The right seal head of a stamping machine is pulled along its rail by a toothed belt, 6 mm wide, and this part joins head to belt, passing on up to 40 N sideways. The datum is the midpoint between two M3 threads, 7 mm apart along the rail, in the top of the carriage's tail: the back of the belt runs upright 31.25 mm behind, with its centreline 10.5 mm below, and a toothed clamp plate grips it by two M3 screws, also 7 mm apart, 4.5 mm below the datum. The other head's belt and idler lie between, from 10 to 26 mm behind, with a screw head that reaches to 3.4 mm below the datum. At the end of travel a pulley hub comes within 9 mm of the arm's middle. Yearly need: 400.

The way to the belt is blocked at belt height by the other head's idler, so the arm has to go over it and down behind. A strip with one bend does that: 2 mm DC01, lying flat on the tail's level, 3.4 mm above the idler's screw, then folded down along the belt's back.

It is 14 mm wide, which leaves 2 mm beside the pulley hub. The sideways pull bends the strip in its own plane, where it is stiffest: 40 N x 31 mm across the row of screw holes gives about 31 MPa.

The folded leg reaches 14.5 mm below the tail's top, 1 mm past the belt's lower edge, so the full width of the belt has backing. Its two clamp holes are tapped M3 in the sheet, because a nut could not be reached between the belts. Their edges lie only about 1 mm from the bend, where folding would pull holes cut in the flat strip out of round, so the strip is cut without them, and they are drilled 2.5 mm and tapped after folding, from the leg's open rear face. The program draws them at the thread's full 3 mm, with a comment that keeps them out of the flat strip. The foot has 3.4 mm clearance holes. Zinc plating finishes it.

The part in CadQuery (millimetres):

```python
"""Long belt arm. Its origin is on the seal line, 72 mm in front of the brief's datum and level with it; y runs to the rear, z up."""

import math
import cadquery as cq

PLATE = 2
M3 = 3
CLEAR = 3.4
BELT_PITCH = 2
BELT_BACK = 0.38
SMALL = 20


def pitch_radius(teeth):
    return teeth * BELT_PITCH / (2 * math.pi)


SEAL_Y = 276
DECK_Z = 200
BLOCK_H = 13
HEAD_BELT_Y = {-1: 366, 1: 386}
IDLER_SPACER, IDLER_W = 3, 9
HEAD_BELT_Z = DECK_Z + IDLER_SPACER + IDLER_W / 2
CARRIAGE_Z = DECK_Z + BLOCK_H
TAIL_T = 5
CLAMP_W = 14
CLAMP_PITCH = 7
CLAMP_Y = 72
CLAMP_Z = 213.5


def belt_back(side):
    """How far behind the seal line the back of a head's belt runs."""
    return HEAD_BELT_Y[side] - pitch_radius(SMALL) - BELT_BACK - SEAL_Y


side = 1

half, back, drop = CLAMP_W / 2, belt_back(side), CARRIAGE_Z + TAIL_T
front, bottom = CLAMP_Y - 6, HEAD_BELT_Z - 4 - drop

arm = (
    cq.Workplane("YZ")
    .moveTo(front, 0)
    .lineTo(back - 2 * PLATE, 0)
    .tangentArcPoint((back - PLATE, -PLATE), relative=False)
    .lineTo(back - PLATE, bottom)
    .lineTo(back, bottom)
    .lineTo(back, -PLATE)
    .tangentArcPoint((back - 2 * PLATE, PLATE), relative=False)
    .lineTo(front, PLATE)
    .close()
    .extrude(half, both=True)
    .edges("|Z and <Y")
    .fillet(2)
    .edges("|Y and <Z")
    .fillet(1)
)

clamp_holes = (
    cq.Workplane("XY", origin=(0, CLAMP_Y, 0))
    .rarray(CLAMP_PITCH, 1, 2, 1)
    .circle(CLEAR / 2)
    .extrude(PLATE)
)

# M3 threads: leave out of the flat strip, drill 2.5 and tap after folding
threads = (
    cq.Workplane("XZ", origin=(0, back, CLAMP_Z - drop))
    .rarray(CLAMP_PITCH, 1, 2, 1)
    .circle(M3 / 2)
    .extrude(PLATE)
)

result = arm.cut(clamp_holes).cut(threads)
```
